This link joins a welding robot's elbow to its wrist. Put x along its roll axis, y left, z up. At x 190 it bolts to a bearing ring of 80 mm bore, with ten M5 screws from behind on a 97 mm circle. At x 640 it holds the wrist's reducer, lying across: body 64 mm, flange 84 on a seat at y -50 facing left, twelve M3 on 74. The wrist swings round that end and leaves it a 49 mm radius; outside that, the wrist's right face comes to y -56. A motor 40 mm square and 105 long lies across at x 299, z 54, and drives the reducer by a 9 mm belt at y -85.5; a screwed cover closes that side from y -86. The motor hangs on a plate, 82 × 50 mm, which four M4 screws hold at y -72. The 5.5 mm lead of the wrist's own motor, with a 12 mm connector, comes from the root into the belt's room and leaves through the reducer's bore; two clips on M5 screws and a guard on two M4 hold it. Gauge pins set the roll and the wrist, by a 6 mm hole at the root and a 4 mm one above the reducer. A 30 mm cable enters along the roll axis and has bowed out to about y 94 by x 565 with the wrist bent 39°. Wrist and load weigh 9 kg, centred 170 mm beyond x 640. Dusty; 400 a year.

The cable needs the whole left side toward the wrist, so the beam there lies on the right only, between y -58 and -86. The bending moment of wrist and load grows toward the elbow, to 9 × 9.81 × 0.62 = 55 N m at the bearing; the link's own weight, with motor, reducer and cover, comes on top. The outline follows it, from 94 mm deep at the wrist to about 200 at the root.

The root widens to the left and becomes a tunnel for the cable, with the motor above it and a web between them, 6 mm thick and 5 from x 300 on. The motor goes in from the right through a 46 mm square window. The belt runs in a shallow room that is open to the right, and eleven slim bosses take the cover's screws, so that beam and cover together form a box.

Such a shape is cast: A356 for low weight, in sand for 400 a year, with 6 mm walls and 1.2° of draft. It is then milled from both sides and from the root, where a pilot 5 mm long centres it in the bearing.

The model, in CadQuery:

```python
"""Forearm.

Axis 4 is the roll axis, and axis 5 the wrist's, at x 640. Motor 5 sits in this link and drives axis 5; motor 6 sits in the wrist.
"""

import math
import cadquery as cq


class Holes:
    """A hole pattern that opens toward way ("-y") in the face at level; spots are the other two coordinates."""

    def __init__(self, way, level, spots, d, depth, kind="through", deep=0):
        self.way, self.level, self.spots, self.d, self.depth = way, level, spots, d, depth
        self.kind = kind  # through, tapped, tapped through, reamed, reamed through
        self.deep = deep  # the tap drill goes on to this depth

    @property
    def drilled(self):
        return self.deep or self.depth + (3 * PITCH[self.d] if self.kind == "tapped" else 1.5)


class Seat:
    """A machined bore with a lead-in chamfer."""

    def __init__(self, way, level, centre, d, depth, lead=0.5):
        self.way, self.level, self.centre, self.d, self.depth, self.lead = way, level, centre, d, depth, lead


def polar(r, angle, centre=(0, 0)):
    return centre[0] + r * math.cos(math.radians(angle)), centre[1] + r * math.sin(math.radians(angle))


def ring(d, count, start=0, centre=(0, 0)):
    return [polar(d / 2, start + 360 * k / count, centre) for k in range(count)]


def grid(us, vs):
    return [(u, v) for u in us for v in vs]


O = (0, 0)
PITCH = {3: 0.5, 4: 0.7, 5: 0.8, 6: 1, 8: 1.25, 10: 1.5, 12: 1.75, 14: 2}
DRAFT = 1.2
POCKET_DRAFT = 2.5
BLEND = 5
FIT = 0.04  # a pilot is this much under its H7 seat
ELBOW_OFFSET = 200
FOREARM = 640
LEAD_CLIP_REACH = 11.5
CONNECTOR_CLIP_REACH = 13.5
GROMMET_D = 13
WAVE_BODY = 64
WAVE_FLANGE = 84
AXIS_4 = (0, ELBOW_OFFSET)
BEARING_4_X = 168
BEARING_4 = (80, 165, 22)
COVER_MASTER = polar(91, -90, AXIS_4)
AXIS_5 = (FOREARM, 0)
FOREARM_ROOT = BEARING_4_X + BEARING_4[2]
TIP_R = 47
FOREARM_SIDE = [(212, -96, 16), (312, -82, 30), (455, -60, -40), (*AXIS_5, TIP_R), (395, -60, 150), (270, 60, 30), (212, 56, 16)]
BEAM_INNER = -58
BEAM_FACE = -86
ROOT_LEFT = 64
WAVE_5_Y = -50
FOREARM_WALL = 6
BEAM_FLOOR = BEAM_INNER - FOREARM_WALL
BELT_PITCH = 3
BELT_TEETH = 272
PULLEY_TEETH = (40, 44)
PULLEY_R = [n * BELT_PITCH / (2 * math.pi) for n in PULLEY_TEETH]
BELT_FREE = (BELT_TEETH - sum(PULLEY_TEETH) / 2) * BELT_PITCH
BELT_CENTRES = (BELT_FREE + math.sqrt(BELT_FREE ** 2 - 8 * (PULLEY_R[1] - PULLEY_R[0]) ** 2)) / 4
BELT_SLOPE = 9
MOTOR_5_Y = -72
MOTOR_5_AT = polar(BELT_CENTRES, 180 - BELT_SLOPE, AXIS_5)
MOTOR_PLATE_HALF, MOTOR_PLATE_SLOTS = 25, grid((-33, 33), (-8, 8))  # the plate shuts the motor's way in, and its screws lie clear of the belt
MOTOR_5_TAPS = Holes("-y", MOTOR_5_Y, [(MOTOR_5_AT[0] + u, MOTOR_5_AT[1] + v) for u, v in MOTOR_PLATE_SLOTS], 4, 9, "tapped", deep=11)
ROOT_TAPS = Holes("-x", FOREARM_ROOT, ring(97, 10), 5, 12, "tapped")
ROOT_BORE = Seat("-x", FOREARM_ROOT - 5, O, 66, 24, 1)
ROOT_PILOT = Seat("-x", ROOT_BORE.level, O, BEARING_4[0] - FIT, 5)
WAVE_5_ROOM = Seat("+y", WAVE_5_Y + 9, AXIS_5, WAVE_FLANGE + 1, 9)
WAVE_5_SEAT = Seat("+y", WAVE_5_Y, AXIS_5, WAVE_BODY, 15)
WAVE_5_TAPS = Holes("+y", WAVE_5_Y, ring(74, 12, 0, AXIS_5), 3, 10, "tapped")
BELT_COVER_TAPS = Holes("-y", BEAM_FACE, [(270, 85), (390, 85), (465, 74.5), (537, 61.5), (610, 48), (610, -38), (520, -24.5), (372, -67), (242, -107)], 4, 10, "tapped")
BELT_COVER_REAR_TAP = Holes("-y", BEAM_FACE, [(205, 10)], 4, 14, "tapped")  # deeper, so that the cover takes one length of screw
FIXING_TAPS = Holes("+y", BEAM_INNER, [(405, -22), (500, 0), (570, 36)], 8, FOREARM_WALL, "tapped through")  # they hold the casting down on the mill, and are then plugged
FLOOR_LEAD_HOLE = Holes("-y", BEAM_FLOOR, [(244, 0)], GROMMET_D, FOREARM_WALL)  # the lead of motor 6 comes into the belt room here
TIP_TAP = Holes("+x", FOREARM + TIP_R - 7 * math.tan(math.radians(DRAFT)), [(-74, 0)], 5, 7, "tapped through")
CONNECTOR_U, LEAD_CLIP_U, GUARD_U = -225, -165, -96  # motor 6's connector, the clip from which its lead twists, and the guard's foot: from axis 5 along the belt
FLOOR_CLIPS = ((CONNECTOR_CLIP_REACH, polar(CONNECTOR_U, -BELT_SLOPE, AXIS_5)), (LEAD_CLIP_REACH, polar(LEAD_CLIP_U, -BELT_SLOPE, AXIS_5)))
FLOOR_CLIP_TAPS = Holes("-y", BEAM_FLOOR, [polar(reach, -90 - BELT_SLOPE, at) for reach, at in FLOOR_CLIPS], 5, FOREARM_WALL, "tapped through")
GUARD_SEAT = Seat("-y", BEAM_FLOOR, polar(GUARD_U, -BELT_SLOPE, AXIS_5), 28, 1, 0)
GUARD_TAPS = Holes("-y", BEAM_FLOOR + GUARD_SEAT.depth, [polar(v, 90 - BELT_SLOPE, GUARD_SEAT.centre) for v in (-7.5, 7.5)], 4, FOREARM_WALL - GUARD_SEAT.depth, "tapped through")
FOREARM_MASTER_4 = Holes("-x", 197, [(COVER_MASTER[0], COVER_MASTER[1] - ELBOW_OFFSET)], 6, 8, "reamed through")
FOREARM_MASTER_5 = Holes("+z", 46.5, [(FOREARM, -53.5)], 4, 5.5, "reamed", deep=5.5)  # a gauge with two pins bridges to the wrist's hole
BELT_COVER_POST = Holes("-y", BEAM_FACE, [(428, 0)], 4, 10, "tapped")
COVER_BOSS_D = 11  # at the root of the bosses for the belt cover: slim, so that the walls feed them
COVER_BOSSES = BELT_COVER_TAPS.spots + BELT_COVER_REAR_TAP.spots + BELT_COVER_POST.spots


def plane(axis, level):
    """Workplane across an axis; its coordinates are the other two, in the order x, y, z."""
    name, origin = {"x": ("YZ", (level, 0, 0)), "y": ("XZ", (0, level, 0)), "z": ("XY", (0, 0, level))}[axis]
    return cq.Workplane(name, origin=origin)


def along(way, level, centre=O):
    """Place of a round thing whose z points toward way."""
    face = plane(way[1], level).plane
    normal = cq.Vector(*(float(way[0] + "1") * (axis == way[1]) for axis in "xyz"))
    return cq.Location(cq.Plane(face.toWorldCoords(centre), face.xDir, normal))


def chain(sketch, runs):
    """A wire through corners and three-point arcs, joined by lines."""
    sketch = sketch.moveTo(*runs[0][0])
    for k, run in enumerate(runs):
        if k:
            sketch = sketch.lineTo(*run[0])
        if len(run) == 3:
            sketch = sketch.threePointArc(run[1], run[2])
    return sketch.close()


def wrap(*circles, inset=0):
    """Outline drawn counterclockwise round circles (u, v, radius); a negative radius is a hollow."""
    circles = [(u, v, r - inset) for u, v, r in circles]
    normals = [math.degrees(math.atan2(b[1] - a[1], b[0] - a[0]) - math.acos((a[2] - b[2]) / math.dist(a[:2], b[:2]))) for a, b in zip(circles, circles[1:] + circles[:1])]
    runs = []
    for k, (u, v, r) in enumerate(circles):
        turn = (normals[k] - normals[k - 1]) % 360 - 360 * (r < 0)
        runs.append([polar(r, normals[k - 1] + f * turn, (u, v)) for f in (0, 0.5, 1)])
    return runs


def oblong(u0, u1, v0, v1, r=0):
    return [(u, v, r)[:3 if r else 2] for u, v in ((u0, v0), (u1, v0), (u1, v1), (u0, v1))]


def pad(axis, start, end, *corners):
    """Polygon through (u, v[, corner radius]), extruded along an axis from one level to another."""
    points, runs = [cq.Vector(c[0], c[1], 0) for c in corners], []
    for k, (corner, p) in enumerate(zip(corners, points)):
        if len(corner) < 3:
            runs.append([(p.x, p.y)])
            continue
        a, b = (points[k - 1] - p).normalized(), (points[(k + 1) % len(points)] - p).normalized()
        half, r = a.getAngle(b) / 2, corner[2]
        arc = [p + a * (r / math.tan(half)), p + (a + b).normalized() * (r / math.sin(half) - r), p + b * (r / math.tan(half))]
        runs.append([(q.x, q.y) for q in arc])
    # the XZ plane looks toward -y
    return chain(plane(axis, start), runs).extrude(start - end if axis == "y" else end - start)


def side_pad(start, end, inset=0):
    """The forearm's side outline, drafted from one y to another."""
    slope = (end - start) * math.tan(math.radians(DRAFT))
    wires = [chain(plane("y", y), wrap(*FOREARM_SIDE, inset=i)).val() for y, i in ((start, inset), (end, inset + slope))]
    return cq.Workplane(obj=cq.Solid.makeLoft(wires, True))


def beside_root(d):
    """What lies outside the root's left side, which is round, like the elbow behind it."""
    return pad("x", 180, 440, *oblong(10, 90, -130, 110)).cut(plane("x", 180).moveTo(-10, -10).circle(d / 2).extrude(260))


def spun(profile):
    """A section of (diameter, z) points revolved about z."""
    return cq.Workplane("XZ").polyline([(d / 2, z) for d, z in profile]).close().revolve(360, (0, 0), (0, 1)).val()


def drill(*patterns):
    cuts = []
    for h in patterns:
        end = [(0, -h.depth)]
        if "through" not in h.kind:
            pilot = h.d - (PITCH[h.d] if h.kind == "tapped" else 0.2)
            end = [*((pilot, -z) for z in sorted({h.depth, h.drilled})), (0, -h.drilled - 0.18 * pilot)]
        hole = spun([(0, 0), (h.d, 0), (h.d, -h.depth), *end])
        cuts += [hole.moved(along(h.way, h.level, spot)) for spot in h.spots]
    return cq.Workplane().add(cuts)


def bore(seat):
    mouth = [(seat.d + 2 * seat.lead, 0), (seat.d, -seat.lead)] if seat.lead else [(seat.d, 0)]
    tool = spun([(0, 0), *mouth, (seat.d, -seat.depth), (0, -seat.depth)])
    return cq.Workplane(obj=tool.moved(along(seat.way, seat.level, seat.centre)))


def on_rim(edge):
    """Edges between the side walls and the inner face, without the lines at which faces run smoothly on."""
    middle, way = edge.Center(), edge.tangentAt(0.5)
    across = edge.geomType() == "LINE" and abs(way.z) > 0.99 and middle.x > 205
    return middle.y > BEAM_FACE + 5 and abs(way.y) < 0.9 and not across


def forearm_skin():
    skin = side_pad(BEAM_FACE, ROOT_LEFT + 5).intersect(
        pad("z", -130, 110, (180, -100), (700, -100), (700, BEAM_INNER), (455, BEAM_INNER, 170), (345, ROOT_LEFT, 70), (180, ROOT_LEFT))
    )
    skin = skin.edges().filter(on_rim).fillet(8)
    skin = skin.cut(beside_root(208))

    x, r, lead = ROOT_BORE.level, ROOT_PILOT.d / 2, ROOT_PILOT.lead
    root = (
        cq.Workplane("XY")
        .polyline([(x, 0), (x, r - lead), (x + lead, r), (FOREARM_ROOT, r), (FOREARM_ROOT, 56), (204, 56), (204, 0)])
        .close()
        .revolve(360, (0, 0), (1, 0))
    )
    height = WAVE_5_ROOM.level - (BEAM_INNER - 9)
    wrist = cq.Solid.makeCone(
        93 / 2, 93 / 2 - height * math.tan(math.radians(DRAFT)), height, cq.Vector(FOREARM, BEAM_INNER - 9, 0), cq.Vector(0, 1, 0)
    )
    skin = skin.union(root).union(cq.Workplane(obj=wrist))

    # the inside corners round the root's boss and the wrist's
    skin = (
        skin.edges(cq.selectors.BoxSelector((195, -60, -60), (203, 60, 60), boundingbox=True))
        .filter(lambda e: e.geomType() != "LINE")
        .fillet(BLEND)
    )
    return skin.edges(cq.selectors.NearestToPointSelector((600, BEAM_INNER, 8))).fillet(BLEND)


def forearm_room():
    (x5, z5), w = MOTOR_5_AT, FOREARM_WALL
    # the tunnel for the torch cable, and the room of motor 5 over it
    root = (
        side_pad(BEAM_FACE, ROOT_LEFT - w, w)
        .intersect(pad("z", -130, 110, *oblong(180, 326, BEAM_INNER, ROOT_LEFT)))
        .cut(beside_root(208 - 2 * w))
        .cut(plane("x", 180).circle(56).extrude(27).faces(">X").edges().fillet(2))
        .cut(pad("y", BEAM_FACE, ROOT_LEFT, *oblong(262, 340, 24, z5 - 24, 2)))
    )

    height = BEAM_INNER - BEAM_FACE
    boss_top = COVER_BOSS_D / 2 - height * math.tan(math.radians(POCKET_DRAFT))
    bosses = [
        cq.Solid.makeCone(COVER_BOSS_D / 2, boss_top, height, cq.Vector(u, BEAM_INNER, v), cq.Vector(0, -1, 0))
        for u, v in COVER_BOSSES
    ]
    return (
        side_pad(BEAM_FACE - 12, BEAM_FLOOR, w)
        .faces(">Y")
        .edges()
        .fillet(3)
        .cut(pad("y", BEAM_INNER, MOTOR_5_Y - 2.5, *oblong(x5 - 41, x5 + 41, z5 - 28, 92, 5)))
        .cut(cq.Workplane().add(bosses))
        .union(root)
        .union(pad("y", BEAM_FACE, 36, *oblong(x5 - 23, x5 + 23, z5 - 23, z5 + 23, 4)))
        .union(pad("x", 332, 300, (BEAM_INNER, -103, 8), (56, -103, 52), (56, 25, 8), (BEAM_INNER, 25, 8)))
        .union(pad("x", 331, 400, (BEAM_INNER, -125), (75, -125), (75, 10), (30, 82, 30), (BEAM_INNER, 82, 8)))
        .union(pad("y", BEAM_INNER, 75, (399, -125), (560, -125), (560, 55), (412, 82), (399, 82)))
        .union(plane("x", ROOT_BORE.level - 12).circle(30).extrude(210 - (ROOT_BORE.level - 12)))
    )


MOTOR_5_PAD = (MOTOR_5_AT[0] - 44, MOTOR_5_AT[0] + 44, MOTOR_5_AT[1] - 30, MOTOR_5_AT[1] + MOTOR_PLATE_HALF + 1, 5)

forearm = forearm_skin().cut(forearm_room()).cut(pad("y", MOTOR_5_Y, BEAM_FACE, *oblong(*MOTOR_5_PAD)))
for seat in (ROOT_BORE, WAVE_5_ROOM, WAVE_5_SEAT, GUARD_SEAT):
    forearm = forearm.cut(bore(seat))
forearm = forearm.cut(drill(ROOT_TAPS, WAVE_5_TAPS, MOTOR_5_TAPS, BELT_COVER_TAPS, BELT_COVER_REAR_TAP, BELT_COVER_POST, FIXING_TAPS, FLOOR_LEAD_HOLE, FLOOR_CLIP_TAPS, GUARD_TAPS, TIP_TAP, FOREARM_MASTER_4, FOREARM_MASTER_5))

result = forearm
```
